When a syringe pump withdraws, this bracket pulls two plungers back by their heads. Millimetres; y from the centreline, z from the deck.
- Traps heads 1 to 12 thick against the pusher's flat face.
- Syringe axes lie at y ±28, on a 90° vee with its root at z 18.5; stems up to 39.2 across pass from above.
- Pull: 167 N per syringe.
- The pusher's sides have grooves with floors 109 apart: z 36 to 46, running 27.5 back from the face, and z 24 to 31, running right through. Over the last 2.5 before the face both pairs of floors drop to 104 apart, as room for the bends.
- A 4 mm shaft crosses the pusher 8 behind its face, at z 41. It draws the bracket's sides together, and a 4 mm square under its head must not turn.
- To clear: lead screw 7.94 at z 12; bearing housings from y ±38.5 outward, below z 21, ahead of the face, their upper inner edges chamfered 4 at 45°.
- Ethanol wipes.
- 1,500 a year.

The head gap must adjust and then lock, so I bend a plate with two tabs a side. The upper tab, 26 mm long, has a slot 4.3 mm wide for the shaft: it slides when loose and is pinched when tight, and the square can't turn in it. The lower finger runs in its own groove and keeps the plate upright.

It is 3 mm S355, laser cut, bent at 2.5 mm and blackened; how that stands the wipes is to be tested. Its tabs are 3 mm thick in 2.5 mm grooves, so the clamping force lands on them and not on the pusher.

Two 90° notches, 40 mm wide, follow the vees, so thin and thick stems both lie close to an edge that catches the head. The plate clears the bearing housings by 0.4 mm and more. That leaves necks about 8 mm wide beside the notches. They are the weakest place, to be tested at 167 N.

The model, in FreeCAD:

```python
"""Plunger bracket."""

from math import sin, sqrt, tan

import FreeCAD as App
import Part
from FreeCAD import Vector

HOLDER_W = 109
VEE_Y = 28
VEE_Z = 18.5
PUSHER_T = 36
SLEEVE_Y = 38.5
SLEEVE_TOP = 21
GROOVES = [(-9.5, 36, 46), (-22, 24, 31)]  # for the bracket's tab and finger: from x, low, high
BRACKET_T, BRACKET_R, BRACKET_Y, SLOT_W = 3, 2.5, HOLDER_W / 2 + 0.15, 4.3
SHAFT_D = 4
NECK = SHAFT_D / 2 - sqrt(SLOT_W ** 2 - SHAFT_D ** 2) / 2  # the square neck needs a slot this much longer
PLUNGER_SHAFT = (10, 41)
PLUNGER_SHUT = 1
PLUNGER_OPEN = 12
PLUNGER_TOP, STEM_NOTCH, BARREL_WALL = 52, 40, 0.9  # the notches follow the vees, less than a barrel's wall inside them
X, Y, Z = Vector(1, 0, 0), Vector(0, 1, 0), Vector(0, 0, 1)


def rounded(*corners):
    """A flat outline through corners (x, y) or (x, y, radius)."""
    points = [Vector(c[0], c[1], 0) for c in corners]
    path = []
    for i, c in enumerate(corners):
        p = points[i]
        if len(c) == 2:
            path.append((p,))
            continue
        r = c[2]
        back = (points[i - 1] - p).normalize()
        ahead = (points[(i + 1) % len(points)] - p).normalize()
        half = back.getAngle(ahead) / 2
        middle = p + (back + ahead).normalize() * (r / sin(half) - r)
        path.append((p + back * (r / tan(half)), middle, p + ahead * (r / tan(half))))
    edges = []
    for before, here in zip(path[-1:] + path[:-1], path):
        edges.append(Part.LineSegment(before[-1], here[0]).toShape())
        if len(here) == 3:
            edges.append(Part.Arc(*here).toShape())
    return Part.Face(Part.Wire(edges))


def symmetric(*half):
    """The same, from its half on the +x side."""
    return rounded(*half, *[(-c[0], *c[1:]) for c in half[::-1]])


def plunger_plate():
    """In y and z: vee notches pass the plungers' stems and catch their heads."""
    y, side, low, w, root = BRACKET_Y - BRACKET_R, SLEEVE_Y - 0.7, SLEEVE_TOP + 1, STEM_NOTCH / 2, VEE_Z + BARREL_WALL * sqrt(2)
    outline = symmetric((6, 17.5, 2), (6, 3, 2), (side, 3, 2), (side, low, 7), (y, low), (y, PLUNGER_TOP, 2), (VEE_Y + w, PLUNGER_TOP, 2),
                        (VEE_Y + w, root + w, 3), (VEE_Y, root, 1), (VEE_Y - w, root + w, 3), (VEE_Y - w, PLUNGER_TOP, 3))
    return outline.rotated(Vector(), Vector(1, 1, 1), 120)  # x to y, y to z


def plunger_tabs():
    """In x and z, from the plate's inner face: the slotted tab and the guide finger."""
    reach = PUSHER_T / 2 - PLUNGER_SHAFT[0]
    tabs = []
    for (_, low, high), length in zip(GROOVES, (26, 22)):
        tabs.append(rounded((BRACKET_R, low + 0.15), (length, low + 0.15, 3), (length, high - 0.15, 3), (BRACKET_R, high - 0.15)))
    x, z = reach + (PLUNGER_SHUT + PLUNGER_OPEN) / 2, PLUNGER_SHAFT[1]
    half, r = (PLUNGER_OPEN - PLUNGER_SHUT) / 2 + NECK, SLOT_W / 2
    a, b = Vector(x - half, z - r, 0), Vector(x + half, z - r, 0)
    c, d = Vector(x + half, z + r, 0), Vector(x - half, z + r, 0)
    slot = Part.Face(Part.Wire([
        Part.LineSegment(a, b).toShape(),
        Part.Arc(b, Vector(x + half + r, z, 0), c).toShape(),
        Part.LineSegment(c, d).toShape(),
        Part.Arc(d, Vector(x - half - r, z, 0), a).toShape(),
    ]))
    return Part.makeCompound(tabs).cut(slot).rotated(Vector(), X, 90)


plate = plunger_plate().extrude(X * -BRACKET_T)
tabs = plunger_tabs().translated(Y * BRACKET_Y).extrude(Y * BRACKET_T)

# the bends, from the tabs' ends round to the plate
ends = [f for f in tabs.Faces if abs(f.CenterOfMass.x - BRACKET_R) < 1e-4]
bends = [f.revolve(Vector(BRACKET_R, BRACKET_Y - BRACKET_R, 0), Z, 90) for f in ends]

side = tabs.Solids + bends
piece = plate.multiFuse(side + [s.mirror(Vector(), Y) for s in side]).removeSplitter()

result = piece
Part.show(result)
```
